This piece closes the four hollow arms of a 109 g toy quadcopter from above and holds its drives down; 200,000 are needed a year. From a datum on the floor at the craft's middle, with y to the tail, the rotor axes stand at x and y = ±70, the lower shell's 1 mm rim lies at z = 17 with a lip 0.4 wide and 0.7 high, and eight wells at (±52, ±48.6) and (±27, ±30.4) end at z = 15.5, each with a 1.4 mm screw that reaches 4 mm further up. Each drive carrier pushes up with 0.48 N on wings that end at z = 21.5, while its motor and shaft stand higher, a 42 mm wide canopy stands between left and right arms with its underside above z = 34 over the middle, and below it a board's plugs reach z = 21.3, as far as y = -23 and 29 but not within 6 mm of y = 0. On the deck of each arm, at z = 22.5, stand a motor cap and a propeller guard. The cap's round dome, of 7.7 mm radius, is centred 13.8 mm inward of the rotor axis on the arm's line, which lies at 50° to x. The guard has two 2 mm pegs, 10 mm from the rotor axis and 62° to either side of the outward line, and a 1.4 mm screw 13.6 mm out on that line, which runs on down into the lower shell. In each arm a 3 mm lamp lies loose in its lens with its top at z = 17.4, to be held down at (±40, ±36.4), and the leads of motors and lamps cross from the arms to the board's plugs.

The canopy's place splits the piece into two wings, yet one moulding is cheaper to handle than two and keeps the wings aligned. Two bridges and a bar, all 3 mm wide, join them across a 42.3 mm gap. The bridges' ribs stand at their outer edges, clear of the plugs, while the bar crosses at y = 0, where no plug is.

It is injection moulded in ABS with 1 mm walls. One sprue on the bar feeds both wings evenly. Its stub ends at z = 30.5, under the canopy, so nobody has to trim it flush.

The deck's underside lies at z = 21.5, directly on the carriers, and takes their lift. Eight bosses of 3.2 mm reach down to the wells at z = 15.5, with cored 1.1 mm holes for the screws. A groove at the rim takes the lip with 0.15 mm of play. Openings in the deck let motor and shaft through.

CAD program (build123d, mm):

```python
"""Upper shell."""

import functools
import math
from build123d import *

ROTOR_SPACING = 140
POD_ANGLE = 50  # a pod's axis against the craft's x
WALL = 1
DRAFT, LEAST_DRAFT = 1, 0.6
LEAD_IN = 0.3
PLAY = 0.15  # between mouldings
SEAM_Z = 17
LIP_W, LIP_H, LIP_LEAN = 0.4, 0.7, 10  # stepped joint of the shells
PILOT_D, CLEAR_D, BOSS_D = 1.1, 1.6, 3.2
DECK_Z, DECK_LEAN, DECK_EDGE = 22.5, 7, 1.8
POD_R = 13.8
OUTER_FLARE, OUTER_WAIST_X, OUTER_WAIST_R, OUTER_SWEEP = 23, -27, 35, 31  # the edge toward the nose or the tail
INNER_FLARE, INNER_WAIST_X, INNER_WAIST_R, INNER_SWEEP = 20, -19, 50, 49  # the edge toward the next arm
FORK_R = 17  # where a front and a rear arm meet
CROWN = [(-88, -3.6, 20, 31), (-73, -4, 16.4, 30.6), (-60, -4.2, 12.2, 29.6), (-48, -4.4, 8.2, 28), (-36, -4.4, 4.9, 26.2), (-26, -3.5, 3.5, 24.6), (-18, -2.2, 2.2, 23.2)]  # x, y from, y to, top
CROWN_FULLNESS = 0.9
ARM_SCREWS, ARM_PILOT_TOPS = [(-28, 0), (-58, 7.5)], (23.4, 25)
WELL_Z = 14.5
TIP_X = 13.6
TIP_D = 5
BODY_W = 45
NOSE_Y = -46.5
TAIL_Y = 44
BRIDGES_Y, BRIDGE_W, BRIDGE_Z, BRIDGE_ROOT = (-24, 30), 3, 20.2, 4  # two ribbed bridges and a bar between them join the wings
SPRUE_D, SPRUE_Z, SPRUE_LEAN = 3.4, 30.5, 1.2  # the upper shell is fed through the bar; the stub of its sprue stays under the canopy
CANOPY_W = 42
MODULE, PINION_TEETH, GEAR_TEETH = 0.4, 9, 54
MOTOR_X = -MODULE * (PINION_TEETH + GEAR_TEETH) / 2
CAP_R = 7.2
DOME_X, DOME_R, DOME_Z = -13.8, 7.7, 29.3
ROOT_R = 10
ROOT_ANGLE = 62
PEG_D, PEG_L = 2, 2.2
HUB_TOP = 46
LED_D = 3
ARM_LED_X, ARM_LED_Z = -47.4, 15.9
LENS_Y = 1.4
FINGER_D = 2
FINGER_X = 2.4
CORNERS = [(-1, -1), (1, -1), (1, 1), (-1, 1)]
POD_TURNS = [180 + POD_ANGLE, -POD_ANGLE, POD_ANGLE, 180 - POD_ANGLE]
PODS = [Location((sx * ROTOR_SPACING / 2, sy * ROTOR_SPACING / 2, 0), (0, 0, turn)) for (sx, sy), turn in zip(CORNERS, POD_TURNS)]
POD = PODS[2]


def sin(angle):
    return math.sin(math.radians(angle))


def cos(angle):
    return math.cos(math.radians(angle))


def tan(angle):
    return math.tan(math.radians(angle))


def polar(radius, angle):
    return radius * cos(angle), radius * sin(angle)


def level(z):
    return Plane.XY.offset(z)


def on_arm(x, y, z=0, corner=(1, 1)):
    """A point of the rear right pod's frame, mirrored to the given corner."""
    p = (POD * Pos(x, y, z)).position
    return corner[0] * p.X, corner[1] * p.Y, p.Z


def on_arms(x, y, z=0):
    """That place on all four arms, each turned as its pod."""
    return [Location(on_arm(x, y, z, corner), (0, 0, turn)) for corner, turn in zip(CORNERS, POD_TURNS)]


def four(shape):
    """A feature of the rear right arm, with its mirror images on the other three."""
    left = shape.mirror(Plane.YZ)
    return [shape, left, shape.mirror(Plane.XZ), left.mirror(Plane.XZ)]


def dish(plan, z0, z1, lean=DRAFT, edge=0):
    """A plan at z0, drawn up or down to z1 with sides that lean in, and its far edge rounded."""
    with BuildPart() as body:
        with BuildSketch(level(z0)):
            add(plan)
        extrude(amount=abs(z1 - z0), dir=(0, 0, z1 - z0))
        draft(body.faces().filter_by(lambda f: abs(f.normal_at().Z) < 0.5), Plane((0, 0, z0), z_dir=(0, 0, z1 - z0)), lean)
        if edge:
            fillet(body.faces().sort_by(Axis.Z)[-1 if z1 > z0 else 0].edges(), edge)
    return body.part


def post(d, z0, z1, lean=DRAFT, mouth=0):
    """A round post or hole, d across at z0, that narrows toward z1; mouth is a lead-in at z0."""
    way = math.copysign(1, z1 - z0)
    start = [(d / 2 + mouth, z0), (d / 2, z0 + way * mouth)] if mouth else [(d / 2, z0)]
    with BuildPart() as round_post:
        with BuildSketch(Plane.XZ):
            with BuildLine():
                Polyline((0, z0), *start, (d / 2 - abs(z1 - z0) * tan(lean), z1), (0, z1), close=True)
            make_face()
        revolve()
    return round_post.part


def pilot(z0, z1):
    """A cored hole for a thread-forming screw that enters at z0."""
    return post(PILOT_D, z0, z1, LEAST_DRAFT, LEAD_IN)


def block(x0, x1, y0, y1, z0, z1, lean=LEAST_DRAFT):
    """A rib, wall or pocket that has these sizes at z0 and narrows toward z1."""
    with BuildSketch() as plan:
        with Locations(((x0 + x1) / 2, (y0 + y1) / 2)):
            Rectangle(abs(x1 - x0), abs(y1 - y0))
    return dish(plan.sketch, z0, z1, lean)


@functools.cache
def cross_plan(inset=0):
    """The four arms and pods at the seam."""
    outer = on_arm(OUTER_WAIST_X, POD_R / cos(OUTER_FLARE) + OUTER_WAIST_X * tan(OUTER_FLARE))[:2]
    inner = on_arm(INNER_WAIST_X, -POD_R / cos(INNER_FLARE) - INNER_WAIST_X * tan(INNER_FLARE))[:2]
    end = (0, outer[1] - outer[0] * tan(OUTER_SWEEP))
    fork = (inner[0] - inner[1] / tan(INNER_SWEEP), 0)
    pod = [on_arm(*polar(POD_R, a))[:2] for a in (90 + OUTER_FLARE, 0, -90 - INNER_FLARE)]
    with BuildSketch() as plan:
        with BuildLine():
            Polyline(end, outer, pod[0])
            ThreePointArc(*pod)
            Polyline(pod[2], inner, fork)
            mirror(about=Plane.XZ)
            mirror(about=Plane.YZ)
        make_face()
        for place, radius in ((outer, OUTER_WAIST_R), (inner, INNER_WAIST_R), (fork, FORK_R), (end, FORK_R)):
            fillet([v for v in plan.vertices() if math.dist((abs(v.X), abs(v.Y)), place) < 0.01], radius)
        if inset:
            offset(amount=-inset)
    return plan.sketch


@functools.cache
def crown(inset=0):
    """The raised back of the rear right arm, which tapers to the motor cap."""
    foot = DECK_Z - WALL / 4 - 2 * inset
    with BuildPart() as back:
        for x, y0, y1, top in CROWN:
            middle, half, handle = (y0 + y1) / 2, (y1 - y0) / 2 - inset, foot + (top - inset - foot) * 4 / 3
            with BuildSketch(Plane.YZ.offset(x)):
                with BuildLine():
                    Bezier((middle - half, foot), (middle - CROWN_FULLNESS * half, handle), (middle + CROWN_FULLNESS * half, handle), (middle + half, foot))
                    Line((middle + half, foot), (middle - half, foot))
                make_face()
        loft()
    return back.part.moved(POD)


@functools.cache
def wing_form(inset=0):
    """The tops of the arms: a left and a right wing, with the canopy's well between them."""
    half = CANOPY_W / 2 + PLAY + inset
    with BuildPart() as wings:
        add(dish(cross_plan(inset), SEAM_Z, DECK_Z - inset, DECK_LEAN, DECK_EDGE - inset))
        add(four(crown(inset)))
        add(block(-half, half, 2 * NOSE_Y, 2 * TAIL_Y, SEAM_Z, HUB_TOP, -DRAFT), mode=Mode.SUBTRACT)
    return wings.part


@functools.cache
def cap_plans(inset=0):
    """The low neck round the hub, and the dome over the motor."""
    with BuildSketch() as neck:
        with Locations((MOTOR_X / 2, 0)):
            SlotCenterToCenter(-MOTOR_X, 2 * (CAP_R - inset))
    with BuildSketch() as dome:
        with Locations((DOME_X, 0)):
            Circle(DOME_R - inset)
    return neck.sketch, dome.sketch


def seam_lip(play=0):
    """The inner part of the wall, which stands up from the lower shell into the upper one; its outer face leans, as a lead-in."""
    with BuildPart() as lip:
        add(dish(cross_plan(WALL - LIP_W - play), SEAM_Z, SEAM_Z + LIP_H + play, LIP_LEAN))
        with BuildSketch(level(SEAM_Z)):
            add(cross_plan(WALL + 3 * play))
            Rectangle(BODY_W + 2 * (WALL - play), ROTOR_SPACING)
            with Locations(*on_arms(TIP_X, 0)):
                Circle(TIP_D / 2 + WALL / 2 - play)
        extrude(amount=2 * LIP_H, dir=(0, 0, 1), mode=Mode.SUBTRACT)
    return lip.part


end_wall = CANOPY_W / 2 + PLAY + WALL
ribs_y = [y + math.copysign(BRIDGE_W - WALL, y) / 2 for y in BRIDGES_Y]
spans = [(0, BRIDGE_W), *[(y, WALL) for y in ribs_y]]  # the bar, and the rib under each bridge's outer edge
with BuildPart() as room:
    add(wing_form(WALL))
    for at in ARM_SCREWS:
        with Locations(*on_arms(*at)):
            add(post(BOSS_D, SEAM_Z, HUB_TOP, -LEAST_DRAFT), mode=Mode.SUBTRACT)
    with Locations(*on_arms(TIP_X, 0)):
        add(post(BOSS_D + LEAD_IN, SEAM_Z, DECK_Z, -LEAST_DRAFT), mode=Mode.SUBTRACT)
    with Locations(*on_arms(ARM_LED_X + FINGER_X, LENS_Y)):  # a finger holds each lamp and its lens down
        add(post(FINGER_D, ARM_LED_Z + LED_D / 2, HUB_TOP, -LEAST_DRAFT), mode=Mode.SUBTRACT)
    add(block(-end_wall - PLAY, end_wall + PLAY, *ribs_y, SEAM_Z, DECK_Z - WALL, DRAFT))  # passage for the wires
    for y, width in spans:  # each runs on into the wings, up to their roofs
        add(block(-end_wall - BRIDGE_ROOT, end_wall + BRIDGE_ROOT, y - width / 2, y + width / 2, SPRUE_Z, BRIDGE_Z), mode=Mode.SUBTRACT)
with BuildPart() as shell:
    add(wing_form())
    with Locations(*on_arms(TIP_X, 0)):
        add(post(TIP_D, SEAM_Z, DECK_Z))
    with BuildSketch(level(DECK_Z - WALL)):
        with Locations(*[(0, y) for y in BRIDGES_Y]):
            Rectangle(2 * end_wall, BRIDGE_W)
        Rectangle(2 * end_wall, BRIDGE_W)
        Circle(SPRUE_D / 2 + LEAD_IN)
    extrude(amount=WALL)
    for y, width in spans:
        add(block(-end_wall, end_wall, y - width / 2, y + width / 2, DECK_Z - WALL, BRIDGE_Z))
    add(post(SPRUE_D, DECK_Z, SPRUE_Z, SPRUE_LEAN))
    add(room.part, mode=Mode.SUBTRACT)
    add(seam_lip(PLAY), mode=Mode.SUBTRACT)
    for at, top in zip(ARM_SCREWS, ARM_PILOT_TOPS):
        with Locations(*on_arms(*at)):
            add(post(BOSS_D, SEAM_Z, WELL_Z + WALL, LEAST_DRAFT))
            add(pilot(WELL_Z + WALL, top), mode=Mode.SUBTRACT)
    with Locations(*PODS):  # the cap's seat, the opening under it, and the guard's holes
        add(dish(cap_plans(-PLAY)[1], DECK_Z, DOME_Z, -DRAFT), mode=Mode.SUBTRACT)
        for plan in cap_plans(WALL):
            add(dish(plan, DECK_Z, DECK_Z - 2 * WALL), mode=Mode.SUBTRACT)
        with Locations(polar(ROOT_R, ROOT_ANGLE), polar(ROOT_R, -ROOT_ANGLE)):
            add(post(PEG_D + PLAY, DECK_Z, DECK_Z - PEG_L, 0, LEAD_IN), mode=Mode.SUBTRACT)
        with Locations((TIP_X, 0)):
            add(post(CLEAR_D + PLAY, DECK_Z, SEAM_Z, LEAST_DRAFT), mode=Mode.SUBTRACT)

result = shell.part
```
